This is the joint at the top of a drone's folding leg. Datum: the hinge axis, x outward, y up.

It is fixed on a steel hinge tube, 11.92 mm outside with a 2.46 mm wall, which may be drilled. It moves in a gap 20.4 mm wide that extends 22 mm inward. A 16 mm strut, bonded in, points down and 13° outward when landed, and swings 77° up to level. The drive is a 9 mm barrel nut, parallel to the hinge, that travels level at y = 14 from x = 11.1 (landed) to −11.1. An M4 lead screw passes through the nut along x.

A hard landing turns the leg with 100 N m, all held by the nut. Half of it arrives through the hinge tube from the leg's second, undriven strut, which uses the same part. 400 a year, outdoors.

The nut moves in a straight line while the leg turns, so the part needs a fork in which the nut can slide. I point the fork straight up at mid-stroke, which puts it 128.5° from the strut.

When landed, the nut stands 17.9 mm from the hinge and pushes with 100 / 0.0179 = 5.6 kN. Each prong is 4.95 mm thick and, beside the 5 mm way for the lead screw, 15 wide. With 4.2 mm of lever that is about 385 MPa, so the part is milled from 7075, which yields near 500. The corner at the fork's root will see more, and wants inspection after a hard landing.

The body is 20 mm wide, for 0.2 mm of play a side. Two 4 mm cross holes, 8 mm apart, take spring pins through the hinge tube; one pin alone would carry 50 / 0.00596 = 8.4 kN of the 11.24 it bears, too little in hand if the two struts land unevenly. The strut's socket is 16.27 mm wide and 18 deep. Anodising resists the nut's rubbing.

CAD program (OpenSCAD, mm):

```openscad
// Knuckle. The strut's socket points to -y.

$fn = 96;
eps = 0.01;

LEAD_IN = 0.5;
HINGE_D = 12;
SPLAY = 13;
RETRACT = 77;
KNUCKLE_W = 20;
SCREW_Y = 14;
SLOT_W = 9.1;
LEVER_ANGLE = 90 - RETRACT / 2 - SPLAY;
LEVER_L = 22;
LEVER_W = 19;
// way for the lead screw, and the cross pins
RELIEF_W = 5;
RELIEF_FROM = 7.5;
PIN_ANGLE = 145;
PIN_DEPTH = 25;
// two spring pins side by side carry a knuckle's torque into the hinge tube
KNUCKLE_PIN_D = 4;
KNUCKLE_PINS = [-4, 4];
KNUCKLE_L = 32;
STRUT_TOP = 14;
STRUT_SOCKET = 16.27;

// A chamfer at the mouth of a bore that runs from the origin along +z.
module lead_in(d) {
    translate([0, 0, -eps])
        cylinder(h = 2 * LEAD_IN + eps, r1 = d / 2 + LEAD_IN + eps, r2 = d / 2 - LEAD_IN);
}

// Both mouths of a bore along z.
module lead_ins(d, width) {
    for (s = [0, 1])
        mirror([0, 0, s])
            translate([0, 0, -width / 2])
                lead_in(d);
}

module knuckle_outline() {
    r = KNUCKLE_W / 2;
    corner = 0.5;
    difference() {
        // fillets where the lever meets the body
        offset(r = -3.5) offset(delta = 3.5) union() {
            hull() {
                circle(r);
                for (s = [-1, 1])
                    translate([s * (r - corner), -KNUCKLE_L + corner])
                        circle(corner);
            }
            rotate(LEVER_ANGLE)
                offset(r = 2) offset(delta = -2)
                    translate([0, -LEVER_W / 2])
                        square([LEVER_L, LEVER_W]);
        }
        circle(d = HINGE_D);
        // fork for the nut, 0.3 deeper than it goes
        rotate(LEVER_ANGLE)
            translate([SCREW_Y + 9.7, 0])
                hull()
                    for (x = [-10, 10])
                        translate([x, 0])
                            circle(d = SLOT_W);
    }
}

// The strut's bore with its conical end, from the origin along +z.
module strut_socket() {
    bore = STRUT_SOCKET / 2;
    depth = KNUCKLE_L - STRUT_TOP;
    rotate_extrude()
        polygon([[0, -eps], [bore, -eps], [bore, depth], [0, depth + 0.6 * bore]]);
    lead_in(STRUT_SOCKET);
}

module knuckle() {
    difference() {
        linear_extrude(KNUCKLE_W, center = true)
            knuckle_outline();
        rotate([0, 0, LEVER_ANGLE])
            translate([RELIEF_FROM, -LEVER_W, -RELIEF_W / 2])
                cube([LEVER_L, 2 * LEVER_W, RELIEF_W]);
        translate([0, -KNUCKLE_L, 0])
            rotate([-90, 0, 0])
                strut_socket();
        lead_ins(HINGE_D, KNUCKLE_W);
        for (z = KNUCKLE_PINS)
            rotate([0, 0, PIN_ANGLE])
                translate([KNUCKLE_W / 2 + 2, 0, z])
                    rotate([0, -90, 0])
                        cylinder(h = PIN_DEPTH + 2, d = KNUCKLE_PIN_D);
    }
}

knuckle();
```
